Air on its way to a suction fan passes through a shallow duct between a moulded tray and its cover. The joint between them needs a seal.

- The duct's wall follows a closed cross: the outline of a 72 × 41 mm and a 37 × 94 mm rectangle on one centre, with outer corners of 5 mm radius and inner ones of 4 mm.
- The wall's top is 1.6 mm wide and ends 1 mm below the flat cover.
- The air inside is about 3 kPa below the air outside.
- Greased gears run close by, so nothing may reach more than 2.6 mm outside the wall's middle line.
- The cover is screwed down once, and seldom opened afterwards. Its screws shouldn't have to bend it to close the joint.
- Damp air; 50,000 a year.

A flat joint with only 3 kPa across it needs a soft strip, not a moulded rubber profile. Soft foam closes with little force, so the cover stays flat between its screws. Its cells must be closed, as in neoprene foam: open ones would let air through and soak up the damp. Neoprene also stands a smear of the gears' grease, in which EPDM could swell.

The sheet is 1.5 mm thick. In the 1 mm gap it is squeezed by a third, which leaves it something to give where the two mouldings are a little warped.

I make the strip 4 mm wide along the wall's middle line. That overhangs the 1.6 mm wall by 1.2 mm on each side, so a gasket laid slightly askew still covers it, and its outer edge stays 0.6 mm inside the limit set by the gears.

It is die cut in one piece as a closed cross. There is no butt joint to leak, and it can be placed in one movement. An adhesive back holds it to the cover's underside while the cover is lowered; laid loose on the 1.6 mm wall, it could slip off.

CAD program (CadQuery, mm):

```python
"""Duct gasket."""

import cadquery as cq

DUCT = (72, 41)
DUCT_ARM = (37, 94)
GASKET_T = 1.5


def duct(grow):
    """The middle line of the duct's wall, grown outward: a cross of two rounded rectangles."""
    bars = [
        cq.Workplane("XY")
        .rect(length + 2 * grow, width + 2 * grow)
        .extrude(GASKET_T)
        .edges("|Z")
        .fillet(5 + grow)
        for length, width in (DUCT, DUCT_ARM)
    ]
    x = DUCT_ARM[0] / 2 + grow + 0.1
    y = DUCT[1] / 2 + grow + 0.1
    inner_corners = cq.selectors.BoxSelector((-x, -y, -1), (x, y, GASKET_T + 1))
    return bars[0].union(bars[1]).edges(inner_corners).fillet(4 - grow)


gasket = duct(2).cut(duct(-2))

result = gasket
```
